- Forms the floor and end walls of a panel-washing robot's hull; 300 a year.
- Datum: front wall's outside y = 0, glass z = 0, centreline x = 0.
- Joins two side plates with inner faces 402 mm apart. Their edge runs through (y, z) 0,179; 0,85; 55,18; 536,18; 558,85; 595,85; 595,179.
- Front wall: beam on M5 screws at x ±76, z 128 and 148; hinges on M4 at x ±112.5 and ±137.5, z 168.5.
- Rear wall: latches on M4 at x ±165, z 152 and 166; 19 mm button at x 0, z 161.
- Floor: electronics box on M5 at x ±160, y 185 and 345.
- An 8 mm wide foam seal lies along the top of each end wall, from 4 mm in.
- Motors inside need air. A baffle inside the rear wall shields x ±170, z 93 to 144.
- Spray gets in and must run out. Hands reach inside.

The side plates' edge has seven corners, counting the two at the top, so one 2 mm 5052 blank with seven bends makes floor and both ends without a seam across the floor. 5052 takes a 2 mm inside radius and welds well to the plates.

Both ends turn inward by 16 mm at the top. That carries the 8 mm seal with room to spare and stiffens the walls where hinges and latches pull.

Air passes through three slots of 90 x 14 mm at z 105. Together they span x ±161, so the baffle covers them fully. Water collects at both ends of the floor and on the raised tail, so each of those places has two 6 mm drains.

The hinge holes take clinch nuts and the floor holes clinch studs, so nobody has to hold a nut or a screw's head at those points. The cut edges of outline, slots and drains are broken by 0.3 mm for the hands that reach in.

The model, in CadQuery:

```python
"""Hull pan."""

import cadquery as cq

SIDES = (1, -1)  # left, right
CLEAR = {3: 3.4, 4: 4.5, 5: 5.5, 6: 6.6, 10: 10.5}  # clearance holes, ISO 273
EDGE_BREAK = 0.3  # on the cut edges of sheets too large to tumble
HULL_L, HULL_HALF, HULL_TOP = 595, 206, 179
PAN_T, PLATE_T, RIM_W = 2, 5, 16
HULL_IN = HULL_HALF - PLATE_T
FLOOR_Z, NOSE_Y, NOSE_Z = 18, 55, 85  # floor and nose
TAIL_Z, TAIL_Y, KEEL_Y = 85, 558, 536
HULL_LINE = [(0, HULL_TOP), (0, NOSE_Z), (NOSE_Y, FLOOR_Z), (KEEL_Y, FLOOR_Z), (TAIL_Y, TAIL_Z), (HULL_L, TAIL_Z), (HULL_L, HULL_TOP)]
VENT_L, VENT_H, VENT_PITCH, VENT_Z = 90, 14, 116, 105
DRAINS, DRAIN_D = [(s * x, y) for s in SIDES for x, y in ((190, 70), (190, 520), (100, 576))], 6
BUTTON_D, BUTTON_Z = 19, 161
BEAM_H = 40
SLOTS = (BEAM_H / 4, -BEAM_H / 4)
BEAM_Z = 138
WALL_SCREWS = [(s * 76, BEAM_Z + h) for s in SIDES for h in SLOTS]
HINGE_X = 125
HINGE_Z = 181
HINGE_HOLES = 25
LATCH_X = 165
LATCH_SCREW_ZS = (152, 166)
CASE_Y = 265
CASE_STUDS = [(s * 160, CASE_Y + d) for s in SIDES for d in (-80, 80)]


def is_cut_edge(edge):
    """Whether an edge lies where a sheet's two faces meet its outline and its openings."""
    if abs(edge.Length() - PAN_T) < 1e-3:  # across the thickness
        return False
    if edge.geomType() == "LINE" and abs(edge.Length() - 2 * HULL_IN) < 1e-3:  # bend lines and rim ends
        return any(abs(edge.Center().y - y) < 1e-3 for y in (RIM_W, HULL_L - RIM_W))
    return True


HINGE_SCREW_XS = [s * HINGE_X + d * HINGE_HOLES / 2 for s in SIDES for d in SIDES]

# the sheet, bent at an inner radius of one thickness
part = (
    cq.Workplane("YZ")
    .polyline(HULL_LINE)
    .close()
    .extrude(HULL_IN, both=True)
    .edges("|X")
    .filter(lambda e: abs(e.Center().y - TAIL_Y) > 1)
    .fillet(2 * PAN_T)
    .edges(cq.selectors.NearestToPointSelector((0, TAIL_Y, TAIL_Z)))
    .fillet(PAN_T)
    .faces("|X")
    .shell(-PAN_T)
)

# the open top, between the rims
part = part.cut(
    cq.Workplane("XY", origin=(0, HULL_L / 2, HULL_TOP)).box(2 * HULL_HALF, HULL_L - 2 * RIM_W, 4 * PAN_T)
)

# vents and button in the rear wall
rear_openings = (
    cq.Workplane("XZ", origin=(0, HULL_L, 0))
    .pushPoints([(k * VENT_PITCH, VENT_Z) for k in (-1, 0, 1)])
    .slot2D(VENT_L, VENT_H)
    .pushPoints([(0, BUTTON_Z)])
    .circle(BUTTON_D / 2 + 0.15)
    .extrude(PAN_T)
)
drains = (
    cq.Workplane("XY", origin=(0, 0, FLOOR_Z))
    .pushPoints(DRAINS)
    .circle(DRAIN_D / 2)
    .extrude(TAIL_Z + PAN_T - FLOOR_Z)
)
part = part.cut(rear_openings).cut(drains)

part = part.edges().filter(is_cut_edge).chamfer(EDGE_BREAK)

front_holes = (
    cq.Workplane("XZ")
    .pushPoints(WALL_SCREWS)
    .circle(CLEAR[5] / 2)
    .pushPoints([(x, HINGE_Z - HINGE_HOLES / 2) for x in HINGE_SCREW_XS])
    .circle(2.7)  # clinch nuts M4
    .extrude(-PAN_T)
)
latch_holes = (
    cq.Workplane("XZ", origin=(0, HULL_L, 0))
    .pushPoints([(s * LATCH_X, z) for s in SIDES for z in LATCH_SCREW_ZS])
    .circle(CLEAR[4] / 2)
    .extrude(PAN_T)
)
stud_holes = (
    cq.Workplane("XY", origin=(0, 0, FLOOR_Z))
    .pushPoints(CASE_STUDS)
    .circle(2.5)  # clinch studs M5
    .extrude(PAN_T)
)

result = part.cut(front_holes).cut(latch_holes).cut(stud_holes)
```
